- This is the turning housing of a robot's drive wheel. It carries the tyre, the motor's magnets and the outer bearing, and drives the brake's disc.
- Positions from the tyre's middle, outward positive.
- Tyre: bore 132.1, from -21.5 to 21.5.
- Inner cover: disc from -21.5 to -17.5 with a spigot of 115.96 reaching to -14.5; six M3 x 10 screws on a 124 mm circle.
- Magnet ring: 115.94 across, from -8 to 12. Windings inside it reach 49 mm radius and 15 outward.
- Outer bearing: 35 x 10, from 21 to 31, its outer ring turning.
- Brake: body 80 across, standing still, from 16 to 31, with a bore of 50 from 18.5 outward. Its disc, from 26 to 29, has a hexagonal hole 41.2 across flats with rounded corners.
- A fixed bumper edge starts 39 out.
- Loads: 550 N on the bearing; 16 N m from the magnets, 4 N m from the brake.
- 600 a year; wet floors, disinfectant.

Tyre, magnets and bearing have to run true to each other. Turning their three seats from 6061-T6 in one chucking gives that without a casting tool. The outer end is turned in a second holding, and powder-coated against wet floors. All else is masked, as the seats, the hexagon and the threads have no room for a coat of 0.06 to 0.1 mm.

The wall between magnet seat (116) and tyre seat (132) is 8 mm. It takes the cover's six M3 threads with 2.5 mm of metal on either side of each. The bore narrows to 110 at 12 out, which is the magnets' stop and still clears the windings.

The outer end closes as a cap, 35 out, so 4 mm remain to the bumper's edge. A room 84 across, which ends 32 out, clears the brake's body by 2 round it and 1 at its end. In the middle of that room stands a hexagon 41 across flats. It drives the disc on the outside and holds the bearing inside, with 3 mm of wall at the flats. The seat is 34.98, a press fit for the turning ring.

The part in build123d (millimetres):

```python
"""Rim. The turning housing: tyre seat outside, magnet ring and outer bearing inside, and the hub cap, which encloses the brake and turns its disc."""

import math
from build123d import *

TYRE_W = 43
RIM_D, HUB_CAP_D, HUB_CAP_Z = 132, 106, 35
RIM_BORE = 116
COVER_T = 4
COVER_PCD = 124
COVER_SCREWS = 6
COVER_THREAD = 8
STACK_Z = -8
STACK_L = 20
BEARING_D = 35
BEARING_W = 10
BEARING_Z = (-27.5, 21)
BEARING_SEAT = BEARING_D - 0.02
BEARING_RELIEF = 30
BRAKE_ROOM = (84, 32)
DISC_HEX = 41
DISC_CORNER = 4
PITCH = {3: 0.5, 4: 0.7, 5: 0.8, 6: 1, 8: 1.25, 10: 1.5}
DOWN = (0, 0, -1)


def tan(degrees):
    return math.tan(math.radians(degrees))


def polar(r, degrees):
    return Vector(r * math.cos(math.radians(degrees)), r * math.sin(math.radians(degrees)))


def facing(at, way, across=None):
    """A place whose z points along way."""
    return Location(Plane(at, x_dir=across, z_dir=way))


def turned(profile):
    """A round piece about z from its (radius, z) corners."""
    with BuildPart() as part:
        with BuildSketch(Plane.XZ):
            Polygon(*profile, align=None)
        revolve(axis=Axis.Z)
    return part.part


def tapped(d, depth):
    """A blind thread below z = 0, with its run-out and the drill's point."""
    core, floor = (d - PITCH[d]) / 2, depth + 3 * PITCH[d]
    return turned([(0, 1), (d / 2, 1), (d / 2, -depth), (core, -depth), (core, -floor), (0, -floor - core / tan(59))])


ARM_CHAMFER = 0.4
RIM_Z = COVER_T - TYRE_W / 2
RIM_THREADS = [facing((*polar(COVER_PCD / 2, k * 360 / COVER_SCREWS),)[:2] + (RIM_Z,), DOWN) for k in range(COVER_SCREWS)]


def disc_drive(grow=0):
    """The hexagon by which the rim turns the brake's disc."""
    with BuildSketch() as outline:
        RegularPolygon(DISC_HEX / 2 + grow, 6, major_radius=False)
        fillet(outline.vertices(), DISC_CORNER + grow)
    return outline.face()


def rim_blank():
    r, bore, seat, relief, edge = RIM_D / 2, RIM_BORE / 2, BEARING_SEAT / 2, BEARING_RELIEF / 2, TYRE_W / 2
    stop, mouth, floor = STACK_Z + STACK_L, BEARING_Z[1], BEARING_Z[1] + BEARING_W
    return turned([
        (0, HUB_CAP_Z), (HUB_CAP_D / 2 - 2, HUB_CAP_Z), (HUB_CAP_D / 2, HUB_CAP_Z - 1), (r - 6, edge), (r - 1, edge), (r, edge - 1), (r, RIM_Z + 0.5), (r - 0.5, RIM_Z),
        (bore + 0.5, RIM_Z), (bore, RIM_Z + 0.5), (bore, stop), (bore - 3, stop), (bore - 3, stop + 5), (BRAKE_ROOM[0] / 2 + 1, mouth), (seat + 0.5, mouth), (seat, mouth + 0.5),
        (seat, floor), (relief, floor), (relief, floor + 1), (0, floor + 1),
    ])


mouth = BEARING_Z[1]
with BuildPart() as part:
    add(rim_blank())
    with BuildSketch(Plane.XY.offset(mouth)):
        Circle(BRAKE_ROOM[0] / 2)
        add(disc_drive(), mode=Mode.SUBTRACT)
    extrude(amount=BRAKE_ROOM[1] - mouth, mode=Mode.SUBTRACT)
    boss = part.faces().filter_by(Plane.XY).filter_by(lambda f: abs(f.center().Z - mouth) < 0.01).sort_by(lambda f: f.bounding_box().diagonal)[0]
    chamfer(boss.outer_wire().edges(), ARM_CHAMFER)
    with Locations(*RIM_THREADS):
        add(tapped(3, COVER_THREAD), mode=Mode.SUBTRACT)

result = part.part
```
